The right end of an RF generator's oscillator bay needs a cover that shields a 400 kHz field, guards 12 kV and lets the operator read three flow monitors. From the frame's front edge (y back) and the room's floor, its steel lands are posts at y 0–60 and 1,190–1,250 mm and rails at z 40–180, 882–962 and 1,680–1,740, with a mesh gasket 1 mm thick on them, 24 mm wide round the edge and 44 mm wide (z 882–926) on the middle rail; floor brackets on this end reach up to z 102. Sight-glass necks of 26 mm diameter come through at y 1,006, z 302/492/682, behind face plates of 120 x 126 mm centred on y 1,020, z 292/482/672, each with four 3.5 mm tapping screws 106 x 112 mm apart, and a safety switch's tongue has 3.3 mm holes at y 732/748, z 985. Yearly need: 30.

One sheet closes the whole end, because a joint across it would be one more seam to earth. In 2 mm 5052 aluminium, about eleven skin depths at 400 kHz, it weighs 1.23 x 1.624 x 2 x 2.7 = 10.8 kg. It is laser-cut flat and powder-coated, with the gasket's land left bare.

At 1,230 x 1,624 mm it laps onto both posts and the top and base rails. Its lower edge, at z 108, clears the floor brackets by 6 mm.

Thirty-six M5 screws press the mesh, nowhere more than 238 mm apart. Twelve of them follow the middle rail in two rows, so the large sheet is also held and earthed across its middle.

The sight holes are 32 mm, 3 mm clear all round the necks. Monitors and panel are located separately, and the face plates hide the gap. The plates' screws cut their own thread in 2.7 mm holes. The tongue's rivet holes are countersunk to finish flush.

The model, in OpenSCAD:

```openscad
// End panel.

$fn = 96;
eps = 0.01;

TAPPING_HOLE = 2.7;
CLEAR_5 = 5.5;  // ISO 273, medium
DEPTH = 1250;
MID_Z = 922;
POST = 60;
MID_TUBE = [40, 80, 3];
MID_Y = DEPTH / 2;
MID_TOP = MID_Z + MID_TUBE[1] / 2;
SKIN_T = 2;
CORNER = 3;

END_W = 1230;
END_H = 1624;
END_Z = 920;
END_ROW_Z = 904;
END_SCREW_PITCH = 200;

BLUE_W = 120;
BLUE_H = 126;
BLUE_Y = 1020;
BLUE_ZS = [292, 482, 672];
BLUE_SCREW_IN = 7;
SIGHT_D = 26;
SIGHT_AT = [-14, 10];

TONGUE_HOLES = [16, 23];
RIVET_HOLE = 3.3;
RIVET_HEAD_D = 5.6;
RIVET_SINK = 90;
INTERLOCK_Y = 740;

function spread(first, last, count) =
    [for (k = [0 : count - 1]) first + (last - first) * k / (count - 1)];

function corners(wide, high) =
    [for (i = [-1, 1], j = [-1, 1]) [i * wide / 2, j * high / 2]];

// Evenly spaced points round a rectangle.
function rim(wide, high, across, upward) =
    let (xs = spread(-wide / 2, wide / 2, across),
         ys = spread(-high / 2, high / 2, upward))
    [for (i = [0 : across - 1], j = [0 : upward - 1])
        if (i == 0 || i == across - 1 || j == 0 || j == upward - 1) [xs[i], ys[j]]];

// Places on the panel, from its centre: x along the depth of the frame, y up.
END_SCREWS = concat(
    [for (spot = rim(DEPTH - POST, 8 * END_SCREW_PITCH, 6, 9)) if (spot[1] != 0) spot],
    [for (x = spread(-(DEPTH - POST) / 2, (DEPTH - POST) / 2, 6), s = [-1, 1])
        [x, END_ROW_Z + s * 10 - END_Z]]);
BLUE_PLATES = [for (z = BLUE_ZS) [BLUE_Y - MID_Y, z - END_Z]];
BLUE_SCREWS = [for (p = BLUE_PLATES, c = corners(BLUE_W - 2 * BLUE_SCREW_IN, BLUE_H - 2 * BLUE_SCREW_IN)) p + c];
SIGHTS = [for (p = BLUE_PLATES) p + SIGHT_AT];
TONGUE_RIVETS = [for (s = [-1, 1])
    [INTERLOCK_Y - MID_Y + s * TONGUE_HOLES[0] / 2, MID_TOP + TONGUE_HOLES[1] - END_Z]];

module pierce(spots, d) {
    for (spot = spots)
        translate(spot) circle(d = d);
}

module flat_panel(wide, high, t) {
    translate([0, 0, -t])
        linear_extrude(t)
            difference() {
                offset(r = CORNER)
                    square([wide - 2 * CORNER, high - 2 * CORNER], center = true);
                pierce(END_SCREWS, CLEAR_5);
                pierce(BLUE_SCREWS, TAPPING_HOLE);
                pierce(SIGHTS, SIGHT_D + 6);
            }
}

module countersunk_hole(d, head_d, t, angle) {
    slope = tan(angle / 2);
    sink = (head_d - d) / 2 / slope;
    translate([0, 0, -t - eps])
        cylinder(d = d, h = t + 2 * eps);
    translate([0, 0, -sink])
        cylinder(r1 = d / 2, r2 = head_d / 2 + eps * slope, h = sink + eps);
}

difference() {
    flat_panel(END_W, END_H, SKIN_T);
    for (spot = TONGUE_RIVETS)
        translate(spot)
            countersunk_hole(RIVET_HOLE, RIVET_HEAD_D, SKIN_T, RIVET_SINK);
}
```
